An oil separator's filter element hangs in a vessel of 130 mm bore. Gas comes down a tube in its middle and leaves outward through glass fibre. The element needs a lower end, which must also steady the drain pipe beside it.

- Resting on its top face (z = 0), about one axis: the middle tube, 25.4 mm outside, and the screen round the fibre, 72 mm outside. Both are mild steel.
- No gas may leave except through the fibre.
- Drain pipe: 6.35 mm, upright, 42 mm from the axis toward +x. It is held 215 mm above z = 0, and its open end hangs 82 mm below.
- The unit is bumped sideways with up to 1 g.
- Helium and oil on all sides.
- Yearly need: 1,200.

One flat piece can close the element and hold the pipe. I cut it by laser from 2 mm DC01 and deburr it; there is nothing to bend. In oil and helium it stays bare.

The disc is 74 mm across, so it stands 1 mm out past the screen and gives the weld a ledge. It has no opening under the tube or the fibre, which leaves the gas only the way through the fibre.

An ear, 14 mm wide with a round end, reaches out to the drain pipe. Without it the pipe would hang free for 215 + 82 = 297 mm and swing at every bump. With it only the last 80 mm are free.

The ear's hole is 6.5 mm. The pipe slips through with under 0.1 mm a side, a gap that brazing metal fills. The ear's tip is 49 mm from the axis, 16 mm short of the vessel's wall.

The model, in build123d:

```python
"""Separator bottom cap. Its ear steadies the oil drain pipe. Here z = 0 is the underside; the top face, the brief's z = 0, is at z = 2."""

from types import SimpleNamespace as Sizes
from build123d import *

CUT = Mode.SUBTRACT
BRANCH = Sizes(d=6.35, wall=0.8, bend=13, socket=6.5, deep=5, way=4.5)  # 1/4 in
PORT_PITCH = 42
ELEMENT = Sizes(core=25.4, wall=1.6, d=72, low=108, top=298, cap=2, ear=14, screen=0.8, lap=7, core_holes=(8, 9, 20), screen_holes=(10, 12, 15))  # holes: d, rows, pitch


def rod(d, z0, z1, at=((0, 0),), mode=Mode.ADD):
    """Round steps along z."""
    with Locations(*[(x, y, (z0 + z1) / 2) for x, y, *_ in at]):
        Cylinder(d / 2, abs(z1 - z0), mode=mode)


def bore(d, z0, z1, at=((0, 0),)):
    rod(d, z0, z1, at, CUT)


VESSEL_PORTS = [(k * PORT_PITCH, 0) for k in (-1, 0, 1)]

with BuildPart() as part:
    with BuildSketch():
        Circle(ELEMENT.d / 2 + 1)
        SlotCenterPoint((PORT_PITCH / 2, 0), VESSEL_PORTS[2], ELEMENT.ear)
    extrude(amount=ELEMENT.cap)
    bore(BRANCH.socket, 0, ELEMENT.cap, VESSEL_PORTS[2:])

result = part.part
```
